Job: draw a slit collar shut round a handrail post when a hand lever is pushed down.

Take the middle of the collar's slit as zero, along the spindle's axis.
- The collar's two ears end at 25 mm on either side. Both are bored 12.2 mm, with recesses 30 mm across.
- One recess holds a steel nut, M12, from 15 to 25 mm. It is turned by its notches to set the clamp and take up wear, and a set screw then locks it.
- The other holds a steel washer, bore 12.3 mm, from 15 to 20 mm. Your part pulls on it and may not stand out beyond the ear when clamped.
- The lever, bored 12.03 mm, sits at zero and turns the spindle by a 4 mm cross pin. It swings 120°.

A hand gives 80 N at 160 mm, which pulls the spindle with about 5 kN. Disinfectant is wiped over it daily. We need 240 a year.

Turned from stainless bar, since disinfectant would get under plating that a thread wears off. The piece is 50 mm long, ear to ear, so nothing projects when it is clamped.

Its shank is 12 mm, to fit the lever. At one end an 18 mm head, 5 mm thick, fills the room between washer and ear. It presses on the washer with 5 kN / 136 mm² = 37 MPa. At the other end M12 is cut over 14 mm, 4 mm more than the nut is thick, because the spindle moves 0.6 mm along in a 120° swing and the nut must never reach the thread's run-out.

A 4.02 mm hole crosses the middle for the lever's pin. That is the weakest section: 5 kN on 65 mm² is 77 MPa, against a yield of about 200. The head needs no socket: the nut is screwed on to the spindle by its notches, and from then on the lever does the turning.

CAD program (build123d, mm):

```python
"""Clamp spindle. Drawn from the lever's pin; its tip is threaded M12."""

import math
from build123d import *

UP = (0, 0, 1)
AFT = (-1, 0, 0)
EAR = (61, 25)
CLAMP_THREAD = 12
CLAMP_PIN = 4
STAR_T = 10
STAR_WASHER_T = 5


def at(point, way=UP, x=None):
    """A place at point whose z axis points along way."""
    return Location(Plane(Vector(point), x_dir=x, z_dir=way))


def outline(corners):
    """A sketch through corners (x, y) or (x, y, radius)."""
    points, ends, edges = [Vector(*c[:2]) for c in corners], [], []
    for k, corner in enumerate(corners):
        here, radius = points[k], corner[2] if len(corner) > 2 else 0
        back, on = (points[k - 1] - here).normalized(), (points[(k + 1) % len(points)] - here).normalized()
        half = math.radians(back.get_angle(on)) / 2
        run = radius / math.tan(half)
        crown = here + (back + on).normalized() * (radius / math.sin(half) - radius) if radius else None
        ends.append((here + back * run, crown, here + on * run))
    for (start, crown, end), (following, _, _) in zip(ends, ends[1:] + ends[:1]):
        if crown is not None:
            edges.append(Edge.make_three_point_arc(start, crown, end))
        if (following - end).length > 1e-5:
            edges.append(Edge.make_line(end, following))
    return Face(Wire(edges))


def rod(point, way, diameter, length, mode=Mode.ADD):
    with Locations(at(point, way)):
        Cylinder(diameter / 2, length, align=(Align.CENTER, Align.CENTER, Align.MIN), mode=mode)


def hole(point, way, diameter, depth):
    rod(point, way, diameter, depth, Mode.SUBTRACT)


def turned(profile, mode=Mode.ADD, place=Location()):
    """Revolves corners (diameter, z) or (diameter, z, radius) about z."""
    sketch = outline([(p[0] / 2, *p[1:]) for p in profile])
    revolve(place * (Plane.XZ * sketch), Axis.Z.located(place), mode=mode)


STAR_FLOOR = EAR[1] - STAR_T
SPINDLE_HEAD = STAR_FLOOR + STAR_WASHER_T

d, end = CLAMP_THREAD, EAR[1]
with BuildPart() as spindle:
    turned([(0, -end), (d - 2, -end), (d, 1 - end), (d, SPINDLE_HEAD), (18, SPINDLE_HEAD), (18, end - 0.5), (17, end), (0, end)])
    hole((d, 0, 0), AFT, CLAMP_PIN + 0.02, 2 * d)

result = spindle.part
```
